- Function: passes a drive's torque into one cheek of a plastic fork, at the shoulder and the elbow of a robot arm.
- Datum: the drive's output face, z = 0.
- Output: 35 mm across, 1 proud of the drive's fixed case; six M3 threads and two 4 mm pins 120° apart, 4 proud, on a 27 mm circle.
- A fixed wall surrounds the axis up to z 6.5, with a 39.5 mm hole.
- Cheek: inner face z 7.5, 38.2 mm bore, then a seat at z 11.5 in a 56.6 mm recess. On a 47 mm circle it has six M3 threads and, between them, five 4 mm pin holes.
- A cap lies over the hub from z 14.2. One M3 screw on the axis holds it, and its 9 mm post may reach down to z 10.5.
- Torque: 40 N m at peak, both ways.
- 200 a year.

The torque arrives on a 27 mm circle in metal and has to leave on a wider one, because plastic bears less. So the hub is a 38 mm neck with a 56 mm flange, turned from aluminium bar. Its hole circles are milled.

At the output two pins, 23.4 mm apart, take 40 / 0.0234 = 1,710 N each. At the cheek five pins on 47 mm take 40 / (5 × 0.0235) = 340 N each. They are pressed into the flange and go on into the cheek. Six countersunk screws between them hold the flange down.

The flange is 2.5 mm thick and ends at z 14, just under the cap. A 34 mm recess sinks the heads of the output screws, down to a floor at z 10.5. That floor has an M3 thread on the axis for the cap.

A 0.7 mm lip centres the hub on the output. The neck clears the fixed wall by 0.75 mm all round.

The model, in CadQuery:

```python
"""Drive hub."""

import math
import cadquery as cq

CLEAR = 3.4  # M3 clearance holes
SINK_D = 6.9  # 90 degree countersink for ISO 10642 M3
SINK_DEPTH = 0.1  # straight part above the countersink
DOWEL_D = 4
DOWEL_PLAY = 0.05
OUTPUT_D = 35
OUTPUT_PROUD = 1
OUTPUT_PCD = 27
OUTPUT_DOWELS = (60, 180)
NECK_D, LIP_H = 38, 0.7  # the lip centres the hub on the output
RECESS_D = 34
LINK_DOWELS = range(60, 360, 60)
DRUM_X = 26
DRIVE_FLANGE_D, DRIVE_PCD, DRIVE_X, DRIVE_FLOOR_X = 56, 47, (38.5, 41), 37.5  # six screws and five dowels share this circle


def at_angles(pcd, angles):
    """Points on a hole circle."""
    return [(pcd / 2 * math.cos(math.radians(a)), pcd / 2 * math.sin(math.radians(a))) for a in angles]


BREAK = 0.4  # on turned edges
UNDERSIDE, TOP, FLOOR = [x - DRUM_X - OUTPUT_PROUD for x in (*DRIVE_X, DRIVE_FLOOR_X)]  # flange's underside, top and recess, from the output's face
SCREWS = range(30, 360, 60)

# The hub's body: a lip that fits the actuator's output, a flange, and a recess for the screw heads
body = (
    cq.Workplane("XZ")
    .polyline([
        (0, 0),
        (OUTPUT_D / 2, 0),
        (OUTPUT_D / 2, 0.3 - LIP_H),
        (OUTPUT_D / 2 + 0.3, -LIP_H),
        (NECK_D / 2 - BREAK, -LIP_H),
        (NECK_D / 2, BREAK - LIP_H),
        (NECK_D / 2, UNDERSIDE),
        (DRIVE_FLANGE_D / 2, UNDERSIDE),
        (DRIVE_FLANGE_D / 2, TOP - BREAK),
        (DRIVE_FLANGE_D / 2 - BREAK, TOP),
        (RECESS_D / 2 + BREAK, TOP),
        (RECESS_D / 2, TOP - BREAK),
        (RECESS_D / 2, FLOOR),
        (0, FLOOR),
    ])
    .close()
    .revolve(360, (0, 0, 0), (0, 1, 0))
)

# Six screws and two dowels into the output, and the centre hole
body = (
    body.copyWorkplane(cq.Workplane("XY", origin=(0, 0, FLOOR)))
    .pushPoints(at_angles(OUTPUT_PCD, SCREWS))
    .hole(CLEAR)
    .pushPoints(at_angles(OUTPUT_PCD, OUTPUT_DOWELS))
    .hole(DOWEL_D + DOWEL_PLAY)
    .pushPoints([(0, 0)])
    .hole(3)
)

# Countersunk screws and dowels in the flange
body = (
    body.copyWorkplane(cq.Workplane("XY", origin=(0, 0, TOP)))
    .pushPoints(at_angles(DRIVE_PCD, LINK_DOWELS))
    .hole(DOWEL_D)
    .pushPoints(at_angles(DRIVE_PCD, SCREWS))
    .hole(SINK_D, SINK_DEPTH)
    .copyWorkplane(cq.Workplane("XY", origin=(0, 0, TOP - SINK_DEPTH)))
    .pushPoints(at_angles(DRIVE_PCD, SCREWS))
    .cskHole(CLEAR, SINK_D, 90)
)

result = body
```
